In a model servo's greased train, a wheel with a round 5.0 mm bore, 0.9 mm thick, must turn together with this pinion on a fixed 1.5 mm hardened pin, at up to 7,600 rpm and 0.034 N·m. Measured upwards from the lower thrust face, the wheel fills 0 to 0.9 mm, the upper thrust face is at 2.7 mm, and the driven wheel lies from 1.5 to 2.5 mm on an axis 7.35 mm away; it has 32 teeth of module 0.3, 20° and −0.3 profile shift. Plan for 50,000 a year.

With 32 teeth at 7.35 mm, the pinion must have 2 x 7.35 / 0.3 − 32 = 17 teeth, shifted +0.3 to suit the wheel.

It is hobbed along its whole 2.6 mm length, because a hob could not run out against a wheel made in one with it. The lowest 0.9 mm of the blank is turned to 5.025 mm, so the shortened teeth press into the 5.0 mm bore. The full teeth above, 5.85 mm across, form a shoulder that sets the wheel's height.

The part also serves as its own bearing. I use case-hardened 16MnCr5, with a 1.53 mm bore that leaves 0.03 mm of play for grease on the pin. The length leaves 0.1 mm of end float. Chamfers of 0.1 mm ease the press fit and the pin's entry.

CAD program (CadQuery, mm):

```python
"""First pinion."""

from math import acos, cos, degrees, pi, radians, sin, tan
import cadquery as cq

motor_shaft_d = 1.5


class Gear:
    def __init__(self, module, teeth, shift, tip_d):
        self.module, self.teeth, self.shift, self.tip_d = module, teeth, shift, tip_d


pinions = {
    0: Gear(0.3, 9, 0.45, 3.5),  # on the motor
    1: Gear(0.3, 17, 0.3, 5.85),
    2: Gear(0.3, 10, 0.45, 3.8),
    3: Gear(0.3, 11, 0.4, 4.1),
    4: Gear(0.4, 12, 0.35, 5.85),
}
pressure_angle, backlash = 20, 0.015  # the backlash comes off every tooth
pinion_z = {0: (22.75, 25.45), 1: (23.9, 26.5), 2: (23.6, 26.4), 3: (18.2, 25.1), 4: (17.6, 25.45)}
wheel_z = {1: (23.9, 24.8), 2: (25.4, 26.4), 3: (23.9, 25.1), 4: (21.6, 23.6), 5: (17.6, 21.3)}
wheel_bore = {1: 5.0, 2: 3.2, 3: 3.6, 4: 5.0}  # the pinion's teeth, cut down, are pressed into it
spigot_press = 0.025  # this fit alone carries the gear's torque
shaft_press = 0.02
hub_d, gear_chamfer = 2.7, 0.1
gear_bore_d = 1.53


def polar(start, length, angle):
    return (start[0] + length * cos(radians(angle)), start[1] + length * sin(radians(angle)))


def root_d(gear):
    return gear.module * (gear.teeth - 2.5 + 2 * gear.shift)


def toothed(gear):
    """The outline of an involute gear, with one tooth on +X. The hob's root fillets are left out"""
    pressure = radians(pressure_angle)
    pitch_r, tip_r, root_r = gear.module * gear.teeth / 2, gear.tip_d / 2, root_d(gear) / 2
    base_r = pitch_r * cos(pressure)
    mid_r = (base_r + tip_r) / 2
    thick = gear.module * (pi / 2 + 2 * gear.shift * tan(pressure)) - backlash

    def flank(r, side, tooth):
        roll = acos(min(base_r / r, 1))
        half = thick / (2 * pitch_r) + tan(pressure) - pressure - tan(roll) + roll
        return polar((0, 0), r, tooth * 360 / gear.teeth + side * degrees(half))

    outline = cq.Workplane("XY").moveTo(*flank(root_r, -1, 0))
    for k in range(gear.teeth):
        outline = (
            outline.lineTo(*flank(base_r, -1, k))
            .threePointArc(flank(mid_r, -1, k), flank(tip_r, -1, k))
            .threePointArc(polar((0, 0), tip_r, k * 360 / gear.teeth), flank(tip_r, 1, k))
            .threePointArc(flank(mid_r, 1, k), flank(base_r, 1, k))
            .lineTo(*flank(root_r, 1, k))
            .threePointArc(polar((0, 0), root_r, (k + 0.5) * 360 / gear.teeth), flank(root_r, -1, k + 1))
        )
    return outline.close()


def pinion_profile(n):
    """Radius and height round the outside of a pinion's blank, from its lower face up."""
    tip, c, length = pinions[n].tip_d / 2, gear_chamfer, pinion_z[n][1] - pinion_z[n][0]
    if n == 0:
        return [(tip, 0), (tip, length - c), (tip - c, length)]
    seat = (wheel_bore[n] + spigot_press) / 2
    low, high = (z - pinion_z[n][0] for z in wheel_z[n])
    if n == 1:
        return [(seat - c, 0), (seat, c), (seat, high), (tip, high), (tip, length)]
    hub = [(hub_d / 2, high), (hub_d / 2, length - 2 * c), (hub_d / 2 - 2 * c, length)] if length > high else []
    return [(tip, 0), (tip, low), (seat, low), (seat, high - c), (seat - c, high), *hub]


def pinion_bore(n):
    return gear_bore_d if n else motor_shaft_d - shaft_press


n = 1

profile, bore, c = pinion_profile(n), pinion_bore(n) / 2, gear_chamfer
length = profile[-1][1]
pinion = (
    cq.Workplane("XZ")
    .polyline([*profile, (bore + c, length), (bore, length - c), (bore, c), (bore + c, 0)])
    .close()
    .revolve(360, (0, 0, 0), (0, 1, 0))
    .intersect(toothed(pinions[n]).extrude(length))
)

result = pinion
```
